- Sits on the upper end of the fixed tube of a telescopic spray pole. It guides the sliding tube and keeps it from being pulled off.
- Fixed tube: stainless, 18 mm outside, 12 mm inside. Datum: its upper end.
- Sliding tube: stainless, 20 mm inside, passes over the fixed one. At its foot is a collar with an 18.3 mm bore, which must come to rest against this part at full extension.
- At least 100 mm inside the sliding tube stay free above the datum.
- With the pole fully out, a snagged stem presses the sliding tube sideways on this part with about 1.1 kN; a pull along the pole reaches 100 N.
- It is moved by hand, without grease, wet with spray.
- 40 a year, two per cart.

Steel on stainless would scratch and seize without grease, so I turn a stepped plug from acetal, which slides dry and doesn't rust.

Its head is 19.7 mm wide and 12 mm high. That leaves 0.3 mm of play in the sliding tube, yet the head can't pass the collar's 18.3 mm bore, so the same shoulder guides and stops. Sideways, 1.1 kN on 19.7 x 12 mm is under 5 MPa.

The shank, 11.7 mm wide and 20 mm long, goes into the fixed tube. It is the weak place: the load acts 6 mm above the tube's end, which makes 6.6 N·m and 42 MPa, and about as much beside the pin's hole, against about 65 at which acetal yields. A shorter head would lower this but guide less well.

A 4 mm cross hole, 10 mm below the datum, takes a spring pin through tube and plug. It holds the 100 N pull easily, and glue would not stick well to acetal.

CAD program (CadQuery, mm):

```python
"""Boom guide."""

import cadquery as cq

LEAD_IN = 0.5
LOWER_D, UPPER_D, LOWER_WALL, UPPER_WALL = 18, 22, 3, 1
BOOM_GUIDE, BOOM_PIN = (12, 20), (4, 16)  # head and shank of the plug that guides and stops the upper boom; its pin

BOOM_PIN_DROP = BOOM_GUIDE[1] / 2

shank = (
    cq.Workplane("XY")
    .circle((LOWER_D - 2 * LOWER_WALL - 0.3) / 2)
    .extrude(-BOOM_GUIDE[1])
    .faces("<Z")
    .chamfer(LEAD_IN)
)
head = (
    cq.Workplane("XY")
    .circle((UPPER_D - 2 * UPPER_WALL - 0.3) / 2)
    .extrude(BOOM_GUIDE[0])
    .edges("%CIRCLE")
    .chamfer(LEAD_IN)
)
pin_hole = (
    cq.Workplane("XZ")
    .center(0, -BOOM_PIN_DROP)
    .circle(BOOM_PIN[0] / 2)
    .extrude(LOWER_D, both=True)
)

guide = shank.union(head).cut(pin_hole)

result = guide
```
